Four of these hold one cuff of a cloth bellows on its 12 mm thick octagonal frame, so 1,600 are needed a year. Over the cloth, the octagon has main sides 218 mm long and diagonal sides 168 mm long, at 45° to them. The frame has M4 threads only in its main sides, at the middle and 72 mm to either side of it, yet the cloth must be held on the diagonals too. People may brush against the outside, and the cuff is loosened for service.

The diagonals have no screws, so each strip must reach round two corners and keep the cloth against the frame there. A straight middle covers one main side, and at each end a wing 80 mm long is bent back by 47°. Two neighbours' wings meet on a diagonal and leave about 8 mm between them, so the strips never butt before the cloth is tight. Bent by the frame's own 45°, the wings would lie 0.3 mm off the cloth and not press on it. The 2° more bring each wing's end 80 × sin 2° = 2.8 mm further in. When the strip is screwed on, the end therefore has to spring back 2.8 − 0.3 = 2.5 mm, and so presses the cloth against the frame. That takes a few newtons and under 100 MPa. The sheet yields only at about 190 MPa, so the wings keep their spring each time the cuff is loosened.

Sheet of 5052-H32, 2 mm thick, takes this bend at an inner radius of 2 mm without cracking. It is laser-cut and bent. The strip is 11 mm wide, half a millimetre inside each face of the frame, so its edges don't stand out above or below. Outward it stands 2 mm proud of the cloth, and sharp, square corners at the wings' ends could scratch a passing hand. These four corners therefore have a radius of 3 mm in the laser's outline, and all edges are deburred.

Three 4.5 mm holes match the threads. The strip comes off with three screws.

The model, in CadQuery:

```python
"""Clamp strip, as bent and not yet screwed on. It lies on z = 0; its wings bend down round the octagon's corners."""

import math
import cadquery as cq

BELLOWS_HALF = 230
BELLOWS_CUT = 120
BELLOWS_WALL = 1.5
FLANGE_HALF = 226
CLAMP_T, CLAMP_H, CLAMP_WING, CLAMP_SCREWS = 2, 11, 80, (-72, 0, 72)
CLAMP_BEND, CLAMP_ROUND = 47, 3  # 2 degrees more than the octagon's corners, so that the wings press on the cloth; deburr all edges
CLEARANCE = {3: 3.4, 4: 4.5, 5: 5.5, 6: 6.6, 8: 9}


def octagon(half):
    """An outline that runs parallel to the bellows' crests."""
    flat = BELLOWS_HALF - BELLOWS_CUT - (BELLOWS_HALF - half) * math.tan(math.pi / 8)
    return [(half, -flat), (half, flat), (flat, half), (-flat, half), (-half, flat), (-half, -flat), (-flat, -half), (flat, -half)]


CUFF_HALF = FLANGE_HALF + BELLOWS_WALL

flat, bend = octagon(CUFF_HALF + CLAMP_T / 2)[1][1] + 0.4, math.radians(CLAMP_BEND)
reach, drop = CLAMP_WING * math.cos(bend), CLAMP_WING * math.sin(bend)
miter = CLAMP_T / 2 * math.tan(bend / 2)
dx, dz = CLAMP_T / 2 * math.sin(bend), CLAMP_T / 2 * math.cos(bend)

# right half of the section, from the top face round the wing's end to the bottom face
right = [
    (flat + miter, CLAMP_T),
    (flat + reach + dx, CLAMP_T / 2 - drop + dz),
    (flat + reach - dx, CLAMP_T / 2 - drop - dz),
    (flat - miter, 0),
]
left = [(-x, z) for x, z in reversed(right)]

strip = cq.Workplane("XZ").polyline(right + left).close().extrude(CLAMP_H / 2, both=True)

# the bends: the inner radius is the sheet's thickness
strip = strip.faces(">Z").edges("|Y").fillet(2 * CLAMP_T)
strip = strip.edges("|Y").filter(lambda e: abs(e.Center().z) < 1e-4).fillet(CLAMP_T)

# the corners of the wings' ends
strip = strip.faces("<X or >X").edges("not |Y").fillet(CLAMP_ROUND)

result = (
    strip.faces(">Z")
    .workplane(origin=(0, 0, CLAMP_T))
    .pushPoints([(x, 0) for x in CLAMP_SCREWS])
    .hole(CLEARANCE[4], CLAMP_T)
)
```
